Needed: a flat carrier for a drone's two battery packs, five a year. It stands on four posts above the electronics. Positions are from its centre, x along the packs.

- Posts: M3 screws at (±72, ±32).
- Packs: 108 × 44 mm and 0.82 kg each, end to end, centred at x = ±60. At 3 g each pulls with 24 N.
- Each pack sits in a holder bolted down with four M3 screws, on an 80 × 32 mm rectangle about the pack's centre.
- A strap 25 mm wide and 1.5 mm thick runs lengthwise round each pack and under the tray, so it passes through at both ends of the pack.
- Battery leads run underneath and must be tied at (38.5, −22) and (−38.5, 22) with 3.6 mm ties, so that a tug stops there.
- Keep it light. Leads should find ways through.

The posts need width and the packs need length, but not in the same place. So the tray is a body of 176 × 78 mm with a tongue 44 mm wide running through it to 244 mm overall. The body's corners are cut off by 11 mm, outside the posts.

It is laser cut from 1.5 mm 7075-T6. If a pack pulls up at 3 g, its outer strap slot takes 12 N, 27 mm beyond the body. On the 44 mm tongue that is about 20 MPa.

The strap slots are 29 × 3 mm, centred 55.5 mm from each pack's middle. The strap then rises straight up the pack's ends. Outside the last slot 5 mm of metal remains.

Sixteen slots of 12 × 4 mm at 13 mm pitch leave ribs 9 mm wide, and the lead ties go round two of them. Further slots at the long edges and in the middle are openings for leads.

An edge left sharp from the laser could cut a strap or chafe a battery lead through to a short circuit. So after cutting, every edge is broken by 0.3 mm on both faces, round the outline and every opening. At five a year that is done by hand.

The part in FreeCAD (millimetres):

```python
"""Tray."""

import FreeCAD as App
import Part
from FreeCAD import Vector

PLATE_T = 1.5
M3_CLEAR = 3.4
EDGE_BREAK = 0.3  # spares straps, ties and battery leads
TRAY_L, TRAY_W, TRAY_CUT, TRAY_CORNER = 176, 78, 11, 3
TONGUE_L, TONGUE_W = 244, 44  # under the straps
POST_X = 72
POST_Y = 32
RIB_SLOT_X, RIB_SLOT_PITCH, RIB_SLOTS, RIB_SLOT_Y, RIB_SLOT_L, RIB_SLOT_W = 32, 13, 4, 20, 12, 4
EDGE_SLOT_X, EDGE_SLOT_Y, EDGE_SLOT_L, SLOT_W = 51, 33, 26, 3
MIDDLE_SLOT_L, MIDDLE_SLOT_W, MIDDLE_SLOT_Y = 28, 7, 24
STRAP_SLOT_L = 29
PACK_L = 108
PACK_X = 60
CHOCK_L = 100
CHOCK_EAR_W = 20
CHOCK_SCREWS = (CHOCK_L - CHOCK_EAR_W, 32)


def slot(x, y, length, width, angle=0):
    """A round-ended slot through the plate, centred on x, y."""
    r = width / 2
    h = length / 2 - r
    wire = Part.Wire([
        Part.LineSegment(Vector(-h, -r, 0), Vector(h, -r, 0)).toShape(),
        Part.Arc(Vector(h, -r, 0), Vector(h + r, 0, 0), Vector(h, r, 0)).toShape(),
        Part.LineSegment(Vector(h, r, 0), Vector(-h, r, 0)).toShape(),
        Part.Arc(Vector(-h, r, 0), Vector(-h - r, 0, 0), Vector(-h, -r, 0)).toShape(),
    ])
    solid = Part.Face(wire).extrude(Vector(0, 0, PLATE_T))
    solid.rotate(Vector(0, 0, 0), Vector(0, 0, 1), angle)
    solid.translate(Vector(x, y, 0))
    return solid


def hole(x, y):
    """An M3 clearance hole through the plate."""
    return Part.makeCylinder(M3_CLEAR / 2, PLATE_T, Vector(x, y, 0))


# one quarter of the outline, then the other three
quarter = [
    (TONGUE_L / 2, TONGUE_W / 2),
    (TRAY_L / 2, TONGUE_W / 2),
    (TRAY_L / 2, TRAY_W / 2 - TRAY_CUT),
    (TRAY_L / 2 - TRAY_CUT, TRAY_W / 2),
]
outline = quarter + [(-x, y) for x, y in reversed(quarter)]
outline += [(-x, -y) for x, y in outline]
points = [Vector(x, y, 0) for x, y in outline]
tray = Part.Face(Part.makePolygon(points + points[:1])).extrude(Vector(0, 0, PLATE_T))
corners = [e for e in tray.Edges if abs(e.CenterOfMass.z - PLATE_T / 2) < 0.01]
tray = tray.makeFillet(TRAY_CORNER, corners)

openings = []
for sx in (-1, 1):
    for sy in (-1, 1):
        for i in range(RIB_SLOTS):
            x = RIB_SLOT_X + i * RIB_SLOT_PITCH
            openings.append(slot(sx * x, sy * RIB_SLOT_Y, RIB_SLOT_L, RIB_SLOT_W, 90))
        openings.append(slot(sx * EDGE_SLOT_X, sy * EDGE_SLOT_Y, EDGE_SLOT_L, SLOT_W))
for sy in (-1, 1):
    openings.append(slot(0, sy * MIDDLE_SLOT_Y, MIDDLE_SLOT_L, MIDDLE_SLOT_W))
# each strap passes through the tray at both ends of its pack
for pack_x in (-PACK_X, PACK_X):
    for end in (-1, 1):
        openings.append(slot(pack_x + end * (PACK_L + SLOT_W) / 2, 0, STRAP_SLOT_L, SLOT_W, 90))

for sx in (-1, 1):
    for sy in (-1, 1):
        openings.append(hole(sx * POST_X, sy * POST_Y))
        for pack_x in (-PACK_X, PACK_X):
            openings.append(hole(pack_x + sx * CHOCK_SCREWS[0] / 2, sy * CHOCK_SCREWS[1] / 2))
tray = tray.cut(openings)

# both faces, round the outline and every opening
rims = [e for e in tray.Edges if abs(e.CenterOfMass.z - PLATE_T / 2) > PLATE_T / 2 - 0.01]
tray = tray.makeChamfer(EDGE_BREAK, rims)

result = tray
Part.show(result)
```
